- Three of these hold the two side plates of a bench welding positioner parallel and at the right distance.
- The plates are 4 mm thick, with inner faces 216 mm apart.
- Each end is held by an M8 x 20 screw with a 1.6 mm washer, put in from outside through a 9 mm hole.
- At the lower rods, a stiffener inside each plate leaves an opening 24 mm wide.
- Axial load from the tilting head: about 0.3 kN, push or pull, on top of the screws' clamping force of about 16 kN.
- Indoors, in welding dust.
- Quantity: 3,000 a year.

Length is what matters here: the rod's two faces set the distance between the plates, so it is faced to 216 mm on a lathe. The working load is small, and the screw's clamping force settles the diameter. A 20 mm bar with 1 mm chamfers leaves a ring from 9 to 18 mm against the plate, 191 mm². At 16 kN that is 84 MPa, which the plate takes without denting. The bar also passes the 24 mm opening with 2 mm to spare on each side.

Free-cutting steel suits a part that is only faced, chamfered, drilled and tapped. Each end has a blind M8 thread, tapped 18 mm deep in a 23 mm hole. The screw enters 14.4 mm after washer and plate, so it cannot bottom before it clamps.

The model, in build123d:

```python
"""Tie rod."""

from build123d import *

SIDE_X = 112
SIDE_T = 4
INSIDE = SIDE_X - SIDE_T
ROD_D = 20
BLIND = {8: (6.8, 18, 23), 12: (10.2, 24, 31)}  # blind threads: core size, tapped and drilled depth
UP = (Align.CENTER, Align.CENTER, Align.MIN)
CUT = Mode.SUBTRACT
X, Y, Z = Vector(1, 0, 0), Vector(0, 1, 0), Vector(0, 0, 1)


def at(x, y, z, way):
    """A place whose z axis points this way."""
    return Plane((x, y, z), x_dir=Y if way.X else X, z_dir=way).location


def turned(*profile):
    """A body of revolution through (diameter, z) corners."""
    with BuildPart() as p:
        with BuildSketch(Plane.XZ):
            Polygon(*[(d / 2, z) for d, z in profile], align=None)
        revolve(axis=Axis.Z)
    return p.part


def ring(outside, bore, length, edge=0):
    with BuildPart() as p:
        Cylinder(outside / 2, length, align=UP)
        if edge:
            chamfer(p.edges().filter_by(GeomType.CIRCLE), edge)
        if bore:
            Hole(bore / 2)
    return p.part


def blind(size):
    core, tapped, drilled = BLIND[size]
    return turned((0, 0), (size, 0), (size, -tapped), (core, -tapped), (core, -drilled), (0, -drilled - 0.3 * core))


with BuildPart() as p:
    add(ring(ROD_D, 0, 2 * INSIDE, 1))
    with Locations(at(0, 0, 0, -Z), at(0, 0, 2 * INSIDE, Z)):
        add(blind(8), mode=CUT)

result = p.part
```
